Each of a drone's six arms holds a rotor's motor and houses its speed controller. 360 a year. Datum: centre of the body joint's face, x outward, z up; the arm's axis rises 4.5°.

- Root: a spigot tail, 98.7 diameter, from 5 to 50 along the axis. It has M3 threads at 35, 40° either side of the bottom, and a 3 mm drain underneath at 16. A collar of 106 bore slides over the root.
- Motor: axis vertical at x = 508, foot 96 across at z = 28, pilot 50, four M6 threads on 70. Its 150 mm ring turns between z = 36 and 82; blades pass above 85.
- Heat sink: level, centred at x = 191, z = 63.5, M4 screws at ±67 by ±17. The controller under it is 106 × 37, 56 deep with plugs.
- Three 7 mm leads run from controller to motor.
- Thrust 590 N up, torque 36 N m. Rain, -10 to 50 °C.

A hollow arm with a motor seat, a controller bay and a cup is one piece if cast. At 360 a year, investment casting in A356 gives 2.2 mm walls from a modest tool. Root, heat-sink pad and motor seat are then machined.

The root is 104 mm outside, to pass the collar, and bored to 99 for the spigot. It tapers to 69 mm at the pod. Past the spigot, 590 N × 0.46 m = 270 N m gives about 15 MPa. The controller's window is 116 × 40 mm; the pad leaves a thick 5 mm rail along each side, which puts back most of the section. Local peaks are estimated at 50 MPa and need a fatigue test.

The 175 mm cup's wall clears the turning ring by at least 6 mm. Two 3 mm webs carry the arm's flanks on to the motor's plinth, and three ribs brace it. Where webs and ribs rise to the wall, they pass the ring's lower edge at 3.9 mm. A 6 mm bulkhead closes the arm's end, with a slot for the leads. Holes of 12 mm in the floor cool and drain.

The model, in CadQuery:

```python
"""Arm. The origin is on the motor's axis, level with the cup's rim: 508 outward and 82 above the centre of the body joint's face."""

import math
import cadquery as cq

CLEAR = {3: 3.4, 4: 4.5, 5: 5.5, 6: 6.6, 8: 9}  # clearance holes, ISO 273


def sin(angle):
    return math.sin(math.radians(angle))


def cos(angle):
    return math.cos(math.radians(angle))


def polar(r, angle, *z):
    return (r * cos(angle), r * sin(angle), *z)


def ring_of(r, count, start=0):
    return [polar(r, start + 360 * k / count) for k in range(count)]


def grid(x, y, about=(0, 0)):
    return [(about[0] + i * x, about[1] + j * y) for i in (-1, 1) for j in (-1, 1)]


ROTOR_R, RIM_Z = 1200, 860
DIHEDRAL, JOINT_R, JOINT_Z = 4.5, 692, 778
ROOT = cq.Location((JOINT_R - ROTOR_R, 0, JOINT_Z - RIM_Z), (0, 90 - DIHEDRAL, 0))  # on the body joint's face, seen from the pod: z runs out along the arm, x down
FLANGE_T = 5
TAIL_L = 45
SPIGOT_SCREW_S = 35
SPIGOT_SCREW_ANGLES = (-40, 40)
WEEP_S, WEEP_D = 16, 3  # underneath: lets out rain that runs down the arm
ARM_ROWS = [(52, FLANGE_T), (52, 125, 900), (34.5, 335, 900), (34.5, 450)]  # radius, distance from the body joint's face, blend
CUP_D, CUP_H, CUP_ROUND, CAST_WALL, ARM_BLEND = 175, 102, 13, 2.2, 8
ARM_BORE = 99  # bored, and its end faced, for the spigot
PLINTH_D, MOTOR_Z, PLINTH_T, PILOT_D, MOTOR_BOLTS = 96, -54, 4, 50, ring_of(35, 4, 45)  # four M6 on 70
POD_WALL, POD_WALL_R, POD_WINDOW = 6, 110, (40, 22, -68)  # the cup's wall swells to a bulkhead across the arm, with a window for the phases
POD_SWELL = (POD_WALL_R + POD_WALL - CUP_D / 2, 0)
WEB_Y, WEB_T, RIB_ANGLES, RIB_Z, RIB_ROUND = 26, 3, (0, 90, 270), -55, 3  # two webs carry the arm's flanks on to the plinth, and ribs brace it
AIR_HOLES, SEAT_HOLES, AIR_D = [polar(64, a) for a in (30, 60, 120, 180, 240, 300, 330)], ring_of(35, 4), 12  # cool and drain each bay of the cup and the pockets of the motor's base
PAD_X, PAD_L, PAD_W, PAD_Z, WINDOW = -317, 150, 50, -18.5, (116, 40, 7)
SINK_SCREWS = grid(67, 17)


def outline(points):
    """A closed wire through (x, y) or (x, y, corner radius)."""
    face = cq.Face.makeFromWires(cq.Wire.makePolygon([cq.Vector(*p[:2]) for p in points], close=True))
    for x, y, r in (p for p in points if len(p) > 2):
        corner = min(face.Vertices(), key=lambda v: (v.Center() - cq.Vector(x, y)).Length)
        face = face.fillet2D(r, [corner])
    return face.outerWire()


def turned(points):
    """A round piece about z, from its half section (radius, z)."""
    wire = outline(points).moved(cq.Location(cq.Plane.named("XZ")))
    return cq.Workplane("XZ").newObject([wire]).toPending().revolve(360, (0, 0, 0), (0, 1, 0))


def about_arm(rows):
    piece = turned([(0, rows[0][1]), *rows, (0, rows[-1][1])])
    return cq.Workplane(obj=piece.val().moved(ROOT))


def radial_hole(d, angle, s):
    """A drill through the arm's wall, at a distance s from the body joint's face."""
    plane = cq.Plane(origin=polar(ARM_ROWS[0][0], angle, s), normal=polar(1, angle, 0))
    drill = cq.Workplane(plane).circle(d / 2).extrude(5, both=True)
    return cq.Workplane(obj=drill.val().moved(ROOT))


def pad_block(length, width, corner, depth):
    """A rounded block, down from the pad's face."""
    return (
        cq.Workplane("XY", origin=(PAD_X, 0, PAD_Z - depth))
        .box(length, width, depth, centered=(True, True, False))
        .edges("|Z")
        .fillet(corner)
    )


def arm_room(past):
    """The hollow of the arm, from past its root to the window in the cup's wall."""
    land = FLANGE_T + TAIL_L
    rows = [(r - CAST_WALL, *rest) for r, *rest in ARM_ROWS]
    window = (
        cq.Workplane("YZ", origin=(-CUP_D / 2, 0, POD_WINDOW[2]))
        .slot2D(*POD_WINDOW[:2])
        .extrude(2 * POD_WALL, both=True)
    )
    return (
        about_arm([(ARM_BORE / 2, FLANGE_T - past), (ARM_BORE / 2, land), (rows[0][0], land), *rows[1:]])
        .cut(cq.Workplane("XY").cylinder(3 * CUP_H, CUP_D / 2))
        .union(window)
    )


def cup_room(past):
    """The hollow of the cup: the motor's room, and under it the bays between webs and ribs."""
    r, z, run_out = CUP_D / 2 - CAST_WALL, CAST_WALL - CUP_H, 0.2
    ribs = [cq.Location(cq.Vector(*polar(r, a, 0)), cq.Vector(0, 0, 1), a) for a in RIB_ANGLES]
    bays = (
        cq.Sketch()
        .circle(r + run_out)
        .push([POD_SWELL])
        .circle(POD_WALL_R + run_out, mode="i")
        .reset()
        .circle(PLINTH_D / 2 - run_out, mode="s")
        .push([(-r, WEB_Y), (-r, -WEB_Y)])
        .rect(2 * r, WEB_T, mode="s")
        .reset()
        .push(ribs)
        .rect(2 * r, CAST_WALL, mode="s")
        .reset()
        .vertices()
        .fillet(RIB_ROUND)
        .reset()
    )
    return (
        cq.Workplane("XY", origin=(0, 0, -CUP_H))
        .placeSketch(bays)
        .extrude(CUP_H)
        .union(turned([(0, past), (r + 1, past), (r + 1, RIB_Z + 18), (r - 12, RIB_Z, 14), (0, RIB_Z)]))
        .intersect(turned([(0, past), (r, past), (r, z, CUP_ROUND - CAST_WALL), (PLINTH_D / 2, z, 4), (PLINTH_D / 2, MOTOR_Z), (0, MOTOR_Z)]))
        .intersect(cq.Workplane("XY", origin=(*POD_SWELL, 0)).cylinder(3 * CUP_H, POD_WALL_R))
    )


def arm_outside():
    r, under = PLINTH_D / 2 - CAST_WALL, MOTOR_Z - PLINTH_T
    return (
        turned([(0, 0), (CUP_D / 2, 0), (CUP_D / 2, -CUP_H, CUP_ROUND), (r, -CUP_H, 4 + CAST_WALL), (r, under, 3), (0, under)])
        .union(about_arm(ARM_ROWS))
        .edges("%BSPLINE")
        .fillet(ARM_BLEND)
        .union(pad_block(PAD_L, PAD_W, 6, 25))
    )


def make_arm():
    arm = (
        arm_outside()
        .cut(arm_room(5))
        .cut(cup_room(5))
        .cut(pad_block(*WINDOW, 20))
        .cut(cq.Workplane("XY", origin=(PAD_X, 0, PAD_Z)).pushPoints(SINK_SCREWS).circle(4 / 2).extrude(-20))
    )
    for points, d in (([(0, 0)], PILOT_D), (MOTOR_BOLTS, CLEAR[6]), (AIR_HOLES + SEAT_HOLES, AIR_D)):
        arm = arm.cut(cq.Workplane("XY").pushPoints(points).circle(d / 2).extrude(-CUP_H))
    for a in SPIGOT_SCREW_ANGLES:
        arm = arm.cut(radial_hole(CLEAR[3], a, SPIGOT_SCREW_S))
    return arm.cut(radial_hole(WEEP_D, 0, WEEP_S))


result = make_arm()
```
